In a crawler's suspension, one damper eye is narrower than the fork that holds it. Without something beside it, the eye would slide along its pin and pull the damper askew.

- The fork is 27 mm wide inside.
- The eye is 19.5 mm wide and must sit in the middle. Its side faces are 12 mm across.
- Both are on a pin of 8 mm, which is pushed through on assembly.
- The eye swings through some tens of degrees and must never be pinched.
- Side load is slight.
- Wet and gritty; no lubrication.
- Two per damper, two such dampers per machine: 480 a year.

The gap is 27 - 19.5 = 7.5 mm. Two equal rings of 3.5 mm fill it and leave 0.5 mm in all, so the eye stays central and still swings freely.

Each ring is turned from 6061 bar and anodised. The side load is slight, so aluminium is strong enough, and the hard skin resists the grit. The bore is 8.2 mm, which lets the pin find its way through both rings and the eye.

The outside is 14 mm, 1 mm beyond the eye's face all round, so the whole face has support. Both ends have 0.3 mm chamfers. The ring is the same either way round and can't be fitted wrongly.

The part in FreeCAD (millimetres):

```python
"""Eye spacer."""

import FreeCAD as App
import Part
from FreeCAD import Vector

BEAM_W = 20
NARROW_GAP = 27
EYE_PIN_D = 8

EYE_HEAD_D = 14
EYE_SPACER_L = (NARROW_GAP - BEAM_W) / 2
bore = EYE_PIN_D + 0.2
outside = EYE_HEAD_D
length = EYE_SPACER_L
edge = 0.3

section = Part.makePolygon([
    Vector(bore / 2, 0, edge),
    Vector(bore / 2 + edge, 0, 0),
    Vector(outside / 2 - edge, 0, 0),
    Vector(outside / 2, 0, edge),
    Vector(outside / 2, 0, length - edge),
    Vector(outside / 2 - edge, 0, length),
    Vector(bore / 2 + edge, 0, length),
    Vector(bore / 2, 0, length - edge),
    Vector(bore / 2, 0, edge),
])

result = Part.Face(section).revolve(Vector(0, 0, 0), Vector(0, 0, 1), 360)
Part.show(result)
```
